A servo motor's rotor turns at 4000 rpm and has to be balanced in two planes, one at each end of its core. Please design the part that gives the balancing machine something to remove.

It sits on a ground shaft seat 26.05 mm across and 8 mm long, against the end of the core; the 1.5 mm of seat next to the core is relieved. The core is 43 mm across; eight magnets with alternating poles lie round it, out to 50 mm, and end 0.35 mm short of the part. It must not draw flux from them. The rotor passes through a 52 mm bore at assembly, so stay below 51 mm. About 20 g·mm has to be removable in each plane. The part also keeps the core's sheets together. Two per motor make 8,000 a year.

Steel across the magnets' ends would join north to south and waste flux, so the plate is brass. C360 is dense, and it turns and drills easily. It is turned from hollow bar and parted off.

It is 49 mm across, which covers most of the magnets' ends and stays inside the rotor's outline. It is 6 mm thick. A 4 mm hole drilled 4 mm deep at 22 mm radius removes 0.43 g, or 9.4 g·mm, so three holes cover the 20 g·mm.

The outer face has a recess 2 mm deep round the shaft, inside the full-depth rim that is drilled.

The bore is 26 mm, a press of 0.05 mm on the seat, and grips over 2.2 mm, beyond the seat's relief. A 0.5 mm chamfer on the core side leads it on.

The part in CadQuery (millimetres):

```python
"""Balance plate. Its thick rim is drilled as the balancing machine asks; those holes differ from motor to motor and are left off"""

import cadquery as cq

LEAD_IN = 0.5
PLATE_D = 49
PLATE_BORE = 26
PLATE_T = 6

PLATE_RELIEF_R, PLATE_RELIEF_DEEP = 17.5, 2
PLATE_BORE_LINE = [(PLATE_RELIEF_R + PLATE_RELIEF_DEEP, PLATE_T), (PLATE_RELIEF_R, PLATE_T - PLATE_RELIEF_DEEP), (PLATE_BORE / 2 + 0.3, PLATE_T - PLATE_RELIEF_DEEP),
                   (PLATE_BORE / 2, PLATE_T - PLATE_RELIEF_DEEP - 0.3), (PLATE_BORE / 2, LEAD_IN), (PLATE_BORE / 2 + LEAD_IN, 0)]

plate = (
    cq.Workplane("XZ")
    .polyline([(PLATE_D / 2, 0), (PLATE_D / 2, PLATE_T - LEAD_IN), (PLATE_D / 2 - LEAD_IN, PLATE_T), *PLATE_BORE_LINE])
    .close()
    .revolve(360, (0, 0, 0), (0, 1, 0))
)

result = plate
```
